A humanoid robot looks out through a dark face panel. Datum: the head's centre.

- A stereo depth camera sits behind it, its front about 30 mm behind the face, from 36 to 61 mm up. It must see through; visitors should not see in.
- The head's white skin is to run on over the panel. Its front and half width by height: at −86, 134 and 57 mm; at −9, 136 and 80; at 42, 135 and 82; at 78, 126 and 78.
- The opening is symmetrical and is cut square to a plane turned back 45° to each side from the middle of the face, 135 mm ahead. In that plane its corners lie at (27, −104), (58, −54), (83, 17) and (85, 72), with radii 21, 70, 30 and 12.
- Round the opening's inside runs a rebate 8 mm wide and 1.3 mm deep.
- No visible fasteners. 50 a year, no moulds.

The camera decides the material: a clear resin, smoked so that the inside stays dark. At 50 a year without a mould I print it, then sand and polish both faces. Polishing by hand leaves the faces slightly out of parallel, and that bends the camera's view: 0.05 mm over 20 mm is 0.0025 rad, which turns a ray by about half as much, 0.00125 rad. If that turns the view of one lens sideways and not that of the other, some 50 mm away, the depth at 2 m is wrong by 2² × 0.00125 / 0.05 = 0.1 m. So each camera must be calibrated behind its own bonded panel, and its depth checked at known distances, before the robot walks by it.

The outer face continues the head's skin, so it stands flush with the white shell. The edge keeps a gap of 0.3 mm all round, which takes up differences between two printed pieces. It follows the same 45° direction as the opening. That leaves the edge nearly square to the curved skin, where a straight cut from the front would end in a thin wedge at the temples.

The panel is 2.5 mm thick in the middle. Along the rim it steps down to 1.15 mm, so it lies in the 1.3 mm rebate on 0.15 mm of glue. The step drops inside the rebate's inner edge with the same 0.3 mm of play as the outer edge, so it doesn't centre the panel: equal shims in the outer gap do that while the glue sets. Bonding needs no screws or clips that would show through clear material. The white rebate would show, as a pale band 8 mm wide, so the glue must be black and cover the whole rim.

The model, in CadQuery:

```python
"""Visor."""

import math
from itertools import accumulate
import cadquery as cq

WALL, INSET, GLUE_GAP, SEAM = 2.5, 1.3, 0.15, 0.3  # shells: wall, depth of a panel's recess, its glue, gap at a seam


def polar(radius, degrees):
    return radius * math.cos(math.radians(degrees)), radius * math.sin(math.radians(degrees))


HEAD_ROWS = ((-127, -16, 16, -122, -88, 2.2), (-116, -36, 36, -130, -55, 2.2), (-86, -57, 57, -134, 0, 2.2), (-48, -73, 73, -135, 48, 2.3),
             (-9, -80, 80, -136, 70, 2.3), (42, -82, 82, -135, 78, 2.3), (78, -78, 78, -126, 70, 2.3), (106, -61, 61, -104, 48, 2.2),
             (124, -39, 39, -77, 20, 2.1), (134, -10, 10, -41, -16, 2))
VISOR, VISOR_SLANT, VISOR_Y = ((27, -104, 21), (58, -54, 70), (83, 17, 30), (85, 72, 12)), 45, -135
FAR = 400


def outline(*corners):
    """A polygon through (u, v), or (u, v, radius) where the corner is round."""
    wire = cq.Wire.makePolygon([cq.Vector(*c[:2]) for c in corners], close=True)
    for u, v, radius in (c for c in corners if len(c) == 3):
        corner = min(wire.Vertices(), key=lambda vertex: (vertex.Center() - cq.Vector(u, v)).Length)
        wire = wire.fillet2D(radius, [corner])
    return wire


def smooth(rows, count):
    """Rows at even steps, on curves that pass through the given ones without overshoot."""
    steps = [math.hypot(b[0] - a[0], max(abs(v - u) for u, v in zip(a[1:5], b[1:5]))) for a, b in zip(rows, rows[1:])]
    rates = [[(v - u) / h for u, v in zip(a, b)] for a, b, h in zip(rows, rows[1:], steps)]
    slopes = [rates[0], *([2 * p * q / (p + q) if p * q > 0 else 0 for p, q in zip(a, b)] for a, b in zip(rates, rates[1:])), rates[-1]]
    starts, out = [0, *accumulate(steps)], []
    for i in range(count):
        s = i * starts[-1] / (count - 1)
        k = max(j for j in range(len(steps)) if starts[j] <= s)
        h = steps[k]
        t = (s - starts[k]) / h
        out.append([(1 + 2 * t) * (1 - t) ** 2 * a + t * (1 - t) ** 2 * h * p + t * t * (3 - 2 * t) * b + t * t * (t - 1) * h * q
                    for a, b, p, q in zip(rows[k], rows[k + 1], slopes[k], slopes[k + 1])])
    return out


def oval(z, x0, x1, y0, y1, fullness):
    """A section: fullness 2 is an ellipse, 4 nearly a rectangle."""
    points = []
    for k in range(24):
        c, s = polar(1, 15 * (k + 4))
        r = (abs(c) ** fullness + abs(s) ** fullness) ** (-1 / fullness)
        points.append(cq.Vector((x0 + x1 + (x1 - x0) * r * c) / 2, (y0 + y1 + (y1 - y0) * r * s) / 2, z))
    return cq.Wire.assembleEdges([cq.Edge.makeSpline(points, periodic=True, parameters=list(range(25)))])


def skin(rows, depth=0):
    """The solid through rows (z, x0, x1, y0, y1, fullness), or what lies deeper than depth under its surface."""
    rows = smooth(rows, 2 * len(rows) + 2)
    sections = []
    for k, row in enumerate(rows):
        before, after = rows[max(k - 1, 0)], rows[min(k + 1, len(rows) - 1)]
        leans = [math.atan2((after[i] - before[i]) * (-1) ** i, after[0] - before[0]) for i in range(1, 5)]
        rise = depth * math.sin(sum(leans) / 4)
        if k in (0, len(rows) - 1):
            rise = depth if k == 0 else -depth
        sides = [row[i] - (-1) ** i * (depth - rise * math.sin(a)) / math.cos(a) for i, a in enumerate(leans, 1)]
        sections.append(oval(row[0] + rise, *sides, row[5]))
    return cq.Workplane(obj=cq.Solid.makeLoft(sections))


VISOR_RIM = 8


def visor_room(inside):
    """What lies further inside the visor's edge than this."""
    half = [(-FAR / 4, VISOR[0][1]), *VISOR, (-FAR / 4, VISOR[-1][1])]
    cheek = (
        cq.Workplane("XY")
        .add(outline(*half))
        .toPending()
        .offset2D(-inside)
        .extrude(FAR / 2)
        .translate((0, 0, -FAR / 4))
        .rotate((0, 0, 0), (1, 0, 0), 90)
        .rotate((0, 0, 0), (0, 0, 1), VISOR_SLANT)
        .translate((0, VISOR_Y, 0))
    )
    return cheek.intersect(cheek.mirror("YZ"))


visor = skin(HEAD_ROWS).intersect(visor_room(SEAM)).cut(skin(HEAD_ROWS, WALL))
visor = visor.cut(skin(HEAD_ROWS, INSET - GLUE_GAP).cut(visor_room(VISOR_RIM + SEAM)))

result = visor
```
